- Holds the pilot's camera in the nose of a quadcopter, looking 30° upward.
- Camera: 14 x 14 mm, 13 mm deep, 4 g. Its lens, 12 mm across, stands a further 6.5 mm out of the front face. M2 threads, 4.5 mm deep, in both sides, on its centreline 4 mm behind the front face. Three thin wires leave the back.
- It stands on a 2 mm deck with two 2.4 mm holes, 24 mm apart. Datum: midway between them, on the deck's top. The centre of the camera's front face is 12.5 mm ahead and 16 mm up.
- Upright side plates, 33 mm apart, flank it. Each has a 4.5 mm hole in line with the camera's threads. A radio shelf starts 6 mm behind the datum, 20.5 mm up, and the wires run to it.
- Knocks from the front are likely. 200 a year.

The camera needs a tilted, close pocket and a firm foot, which suits a PETG print. It is printed on its back, so the pocket opens upward.

The pocket is 14.4 mm square, tilted 30°, and 1 mm deeper than the camera to leave room for the wires. About 2.8 mm of floor stays beneath it. A 19 mm wide centre block holds the camera from below and from both sides. The M2 screws seat on 1.8 mm of wall, so a 6 mm screw reaches about 4 mm into the camera's thread. Clearances of 4.5 mm let a screwdriver in from each side.

If the block ended at its upright front, the lens would reach about 3.5 mm ahead of it, and a knock from the front could strike it first. So the block's sides run on beside the lens to 7.5 mm ahead of the camera's front face, measured along the camera's axis; that is 1 mm past the lens. They are as tall as the lens, so a wall or a level branch meets them first. A narrow upright thing, such as a twig or a table leg, can still touch the lens between them. Seen from the lens's tip, they leave the view clear to 82° on either side. In the print they lean only 30° and need no support.

Beside and behind the block, wings widen the part to 32.6 mm, which fills the gap between the side plates with 0.4 mm to spare. They hold the two 1.8 mm pilot holes, 9 mm deep, for tapping screws from under the deck. A passage 10 mm wide leads the wires out at the back.

CAD program (FreeCAD, mm):

```python
"""Camera housing. The nose points to -y; the brief's datum lies at y = -77, z = 0."""

import FreeCAD as App
import Part
from FreeCAD import Vector

SIDES = (1, -1)
M2_CLEAR = 2.4
SMALL_PILOT = 1.8
CHEEK_GAP = 33
CHEEK_SCREW_Y, PILOT_L = (-77, -24), 9
DRIVER_D = 4.5  # way for a screwdriver
HOUSING_W = CHEEK_GAP - 0.4
HOUSING_WING = ((-92, 0), (-69, 0), (-69, 16), (-77, 21))
HOUSING_BOSS, HOUSING_BOSS_W = ((-94.5, 0), (-77, 0), (-77, 21), (-88, 19.5), (-94.5, 16)), 19
HOUSING_SCREWS = [(s * 12, CHEEK_SCREW_Y[0]) for s in SIDES]
HOUSING_PASSAGE, HOUSING_LIP_Y = (4, 12.5), -74.5  # heights of the lead passage, and the blunt start of its roof
CAMERA, CAMERA_L, CAMERA_PLAY, CAMERA_PIVOT = 14, 13, 0.4, 4
CAMERA_Y, CAMERA_H, CAMERA_TILT = -89.5, 16, 30
CAMERA_SEAT_X = 9
LENS_D, LENS_L, LENS_GUARD = 12, 6.5, 1  # the last is how far the block's sides stand out past the lens


def prism(points, width):
    """A (y, z) profile extruded along x, centred on x = 0."""
    corners = [Vector(-width / 2, y, z) for y, z in points]
    return Part.Face(Part.makePolygon(corners + corners[:1])).extrude(Vector(width, 0, 0))


def centred_box(length, width, height):
    return Part.makeBox(length, width, height, Vector(-length / 2, -width / 2, -height / 2))


camera = App.Placement(Vector(0, CAMERA_Y, CAMERA_H), App.Rotation(Vector(1, 0, 0), -CAMERA_TILT)).toMatrix()

housing = prism(HOUSING_WING, HOUSING_W).fuse(prism(HOUSING_BOSS, HOUSING_BOSS_W)).removeSplitter()
block = centred_box(HOUSING_BOSS_W, 2 * (LENS_L + LENS_GUARD), LENS_D)  # the sides beside the lens, parted by the pocket
housing = housing.fuse(block.transformed(camera)).removeSplitter()

pocket = centred_box(CAMERA + CAMERA_PLAY, 2 * (CAMERA_L + 1), CAMERA + CAMERA_PLAY)
housing = housing.cut(pocket.transformed(camera))
pivot = Part.makeCylinder(M2_CLEAR / 2, HOUSING_W, Vector(-HOUSING_W / 2, CAMERA_PIVOT, 0), Vector(1, 0, 0))
housing = housing.cut(pivot.transformed(camera))
for s in SIDES:
    seat = Part.makeCylinder(DRIVER_D / 2, HOUSING_W / 2, Vector(s * CAMERA_SEAT_X, CAMERA_PIVOT, 0), Vector(s, 0, 0))
    housing = housing.cut(seat.transformed(camera))

passage_w = CAMERA - 4
housing = housing.cut(Part.makeBox(passage_w, 2 * CAMERA_L, HOUSING_PASSAGE[1] - HOUSING_PASSAGE[0],
                                   Vector(-passage_w / 2, CAMERA_Y + CAMERA_L / 2, HOUSING_PASSAGE[0])))
housing = housing.cut(Part.makeBox(passage_w, CAMERA_L / 2, 4,
                                   Vector(-passage_w / 2, HOUSING_LIP_Y - CAMERA_L / 2, HOUSING_PASSAGE[1] - 2)))
for x, y in HOUSING_SCREWS:
    housing = housing.cut(Part.makeCylinder(SMALL_PILOT / 2, PILOT_L, Vector(x, y, 0)))

result = housing.removeSplitter()
Part.show(result)
```
